Four leads leave the bottom of a prosthetic knee and hang in loops toward the ankle. A tug on them must not reach the plugs inside.

- The housing closes from both sides, leaving 50 mm between its side plates. Its 2.5 mm floor has an opening 18 mm long, front to back. The opening's rear end cuts into the back wall, which rises rearward at 50°; there the wall's inner face is 3.7 mm above the floor's upper face.
- Datum: the middle plane, the opening's front edge and the floor's upper face.
- Leads cross 8 mm behind that edge, 1.25 mm down, rising rearward at 50°. Across the leg, plus toward the other leg, they lie at +18.4 mm (4.5 mm thick), +14.5 (2), +12.2 (1.5) and −17.5 (2).
- A pulley of 8 mm radius ends 1.6 mm above the floor, at the middle. A motor's cap lies 14 mm below and can come nearer.
- Leads have plugs fitted, so they can't be threaded through.
- Ten a year, replaceable without cutting leads.

Fitted plugs rule out closed holes. Instead, the leads are pressed in from the grip's ends: one through a slot of its own, the other three through a stepped slot, thinnest first. The housing's side plates shut both slots.

Three ribs along each lead squeeze its jacket to 80% of its diameter, spreading the hold over a short length. The lower mouths flare, but a plain flare opens too little at the rear, where the hanging leads bend: by 0.02 mm for the 4.5 mm lead, and by 0.3 mm at most for the others. That would leave a sharp edge, so each mouth is rounded there to a radius of 0.5 mm. The round turns through about 60°, and a lead that hangs straight down needs 40°.

A fork with a 2.9 mm gap straddles the floor's front edge, and a lip catches at the rear, so no screws are needed. The body is 49.6 mm long, leaving 0.2 mm at each end.

Between pulley and motor the middle shrinks to a 3.7 mm bridge. Ribs, slants and fork would be awkward to mill, so I print it in PA12, standing on its end. The grip's hold is to be tested.

The model, in CadQuery:

```python
"""Lead grip.

x points to the rear, y toward the other leg and z up. The middle plane is at y = 0,
the opening's front edge at x = 30 and the floor's upper face at z = -175.
"""

import math

import cadquery as cq

INNER = 25
FAR = 70  # well beyond the grip: where open cuts end
LEAD_GRIP = [(26, -173.6), (26, -174.8), (30.2, -174.8), (30.2, -177.7), (26, -177.7), (26, -182.5), (42.4, -182.5), (47.8, -176), (47.8, -171.2), (50, -168.6), (48, -167), (45, -170), (45, -173.6)]
LEAD_GRIP_PLAY, LEAD_GRIP_BRIDGE = 0.2, (10, -178.5, -174.8)  # the middle is thin, between knee pulley and ankle motor: half width, from z to z
EXIT_AT, EXIT_ANGLE, EXIT_RIBS, EXIT_SQUEEZE = (38, -176.25), 50, (-4.5, -2, 0.5), 0.8  # ribs squeeze each jacket to this share of its diameter
EXITS = {"phases": (18.4, 4.5), "ankle": (14.5, 2), "load cell": (12.2, 1.5), "motor sensors": (-17.5, 2)}  # y and diameter of each lead
EXIT_LIP = [(0.37, -0.48), (0.18, -0.38), (0.05, -0.21), (0, 0)]  # a mouth's round, of radius 0.5: out from the slot's wall, and along the lead


def lead_exit(name):
    """The plane through a lead in the grip; its y points along the lead, into the knee."""
    angle = math.radians(EXIT_ANGLE)
    return cq.Plane(
        origin=(EXIT_AT[0], EXITS[name][0], EXIT_AT[1]),
        xDir=(math.sin(angle), 0, -math.cos(angle)),
        normal=(0, -1, 0),
    )


def exit_wall(d):
    """One wall of a lead's slot, from its flared mouth past the ribs: half width, and place along the lead."""
    free, tight = d / 2 + 0.2, EXIT_SQUEEZE * d / 2
    ribs = [corner for u in EXIT_RIBS for corner in ((free, u - 0.9), (tight, u - 0.4), (tight, u + 0.4), (free, u + 0.9))]
    lip = 0.42 * d - 7.34  # the round starts 0.65 before the slot's rear wall runs out through the grip's bottom
    return [(free + 2, EXIT_RIBS[0] - 9), *[(free + r, lip + u) for r, u in EXIT_LIP], *ribs, (free, EXIT_RIBS[-1] + 20)]


half, low, high = LEAD_GRIP_BRIDGE
# the leads are pressed in from its ends; the housing shuts the slots, and holds it by its fork and its lip
grip = cq.Workplane("XZ").polyline(LEAD_GRIP).close().extrude(INNER - LEAD_GRIP_PLAY, both=True)
for z0 in (low - FAR, high):
    grip = grip.cut(
        cq.Workplane("XY", origin=(0, 0, z0)).box(FAR, 2 * half, FAR, centered=(False, True, False))
    )
for name, (y, d) in EXITS.items():
    place, wall = lead_exit(name), exit_wall(d)
    slot = (
        cq.Workplane(place)
        .polyline(wall + [(-r, u) for r, u in wall[::-1]])
        .close()
        .extrude(math.copysign(INNER, -y))  # out through the nearer end
    )
    bore = (
        cq.Workplane(place)
        .polyline([(0, wall[0][1]), *wall, (0, wall[-1][1])])
        .close()
        .revolve(360, (0, 0, 0), (0, 1, 0))
    )
    grip = grip.cut(slot).cut(bore)

result = grip
```
